On the deck of a travelling carriage, a 22 mm air hose, two 12 mm cables and one 8 mm cable must pass a tower side by side without being trodden on or rubbing on its screws. They run straight for 600 mm on a flat steel deck, in a strip 85 mm wide between the tower's flange and the deck's edge, and they are laid in from above after everything else is fitted. Nothing pulls on them there, scale dust falls on them, and 20 carriages are built a year.

Hose and cables are 54 mm wide when they lie side by side. A channel 72 mm wide in 3 mm sheet has 66 mm inside, so they lie in one layer with 12 mm to spare, and the channel still fits the 85 mm strip.

The legs are 28 mm high, which leaves 25 mm above the floor. The 22 mm hose stays below the edge, where a boot meets steel first.

The top is open. The lines come last and already have their plugs on, so a closed tube would have to be threaded.

S235 sheet is laser-cut, folded twice with a 3 mm inner radius, and welded to the deck by its back. It is then painted with the carriage. It is a plain 600 mm length with no holes, since nothing pulls on the lines here.

The part in build123d (millimetres):

```python
"""Cable duct."""

from build123d import *

SHEET_BEND = 3
DUCT = (72, 28, 3)
DUCT_L = 600
STANDING = (Align.CENTER, Align.MIN)


def folded_channel(width, leg, t, bend, length):
    """A U along z: its back lies on y = 0, its legs point to +y."""
    with BuildSketch() as section:
        RectangleRounded(width, 2 * leg, bend + t, align=STANDING)
        with Locations((0, t)):
            RectangleRounded(width - 2 * t, 2 * leg, bend, align=STANDING, mode=Mode.SUBTRACT)
        Rectangle(width, leg, align=STANDING, mode=Mode.INTERSECT)
    extrude(section.sketch, amount=length)


with BuildPart() as part:
    folded_channel(*DUCT, SHEET_BEND, DUCT_L)

result = part.part
```
